- Post that holds two plates of a drone body apart, beside its camera.
- Datum: the lower plate's upper face, z = 0. The upper plate's underside is at z = 29.
- An M3 screw comes through each plate on the post's axis and reaches 5 mm into the post. Both are tightened to 0.8 N·m, so the post has to be held against turning.
- Up to z = 6 an arm slides past, 3.7 mm from the axis.
- Load: up to 25 N along the axis in flight, and knocks in a crash.
- Every gram counts; wet grass and dust.
- 3,200 a year.

Hexagon bar gives the grip for a spanner without any milling, so the post is turned from 6 mm bar in aluminium 6061-T6 and clear anodised against the wet. Across its corners it measures 6.9 mm, which leaves over 0.2 mm to the passing arm.

The hexagon is kept only for 3.8 mm at each end. From there it tapers to a 4.5 mm round waist, which has about half the bar's section and saves mass. Even where the drilled hole reaches into the waist, 25 N on the remaining 11 mm² is only about 2.3 MPa.

Each end has a blind M3 thread 6.5 mm deep, so the screw stops 1.5 mm before the thread does. The drill goes 9 mm deep to give the tap room, and the middle stays solid. A small countersink at each mouth helps the screw to start.

The part in CadQuery (millimetres):

```python
"""Long standoff."""

import math
import cadquery as cq

THREAD = 3
PITCH = 0.5
TAP_DRILL = THREAD - PITCH
THREAD_MOUTH = 3.4  # countersink at the mouth of each thread
ARM_T = 6
PLATE_T = 3
SHORT_POST = 20
LONG_POST = SHORT_POST + PLATE_T + ARM_T
POST_AF = 6
POST_CORNERS = POST_AF / math.cos(math.radians(30))
POST_WAIST = 4.5
POST_HEX, POST_TAPER = 3.8, 4  # lengths at each end
POST_CHAMFER = 0.3
POST_THREAD, POST_DRILL = 6.5, 9  # depths
DRILL_POINT = 118
length = LONG_POST
drill_depth = POST_DRILL

corner, waist, point = POST_CORNERS / 2, POST_WAIST / 2, TAP_DRILL / 2 / math.tan(math.radians(DRILL_POINT / 2))
end = [(0, 0), (corner - POST_CHAMFER, 0), (corner, POST_CHAMFER), (corner, POST_HEX), (waist, POST_HEX + POST_TAPER)]

tapped_hole = (
    cq.Workplane("XZ")
    .polyline([(0, 0), (THREAD_MOUTH / 2, 0), (THREAD / 2, (THREAD_MOUTH - THREAD) / 2), (THREAD / 2, POST_THREAD),
               (TAP_DRILL / 2, POST_THREAD), (TAP_DRILL / 2, drill_depth), (0, drill_depth + point)])
    .close()
    .revolve(360, (0, 0, 0), (0, 1, 0))
)

post = (
    cq.Workplane("XZ")
    .polyline(end + [(r, length - z) for r, z in reversed(end)])
    .close()
    .revolve(360, (0, 0, 0), (0, 1, 0))
    .intersect(cq.Workplane("XY").polygon(6, POST_CORNERS).extrude(length))
    .cut(tapped_hole)
    .cut(tapped_hole.mirror("XY", (0, 0, length / 2)))
)

result = post
```
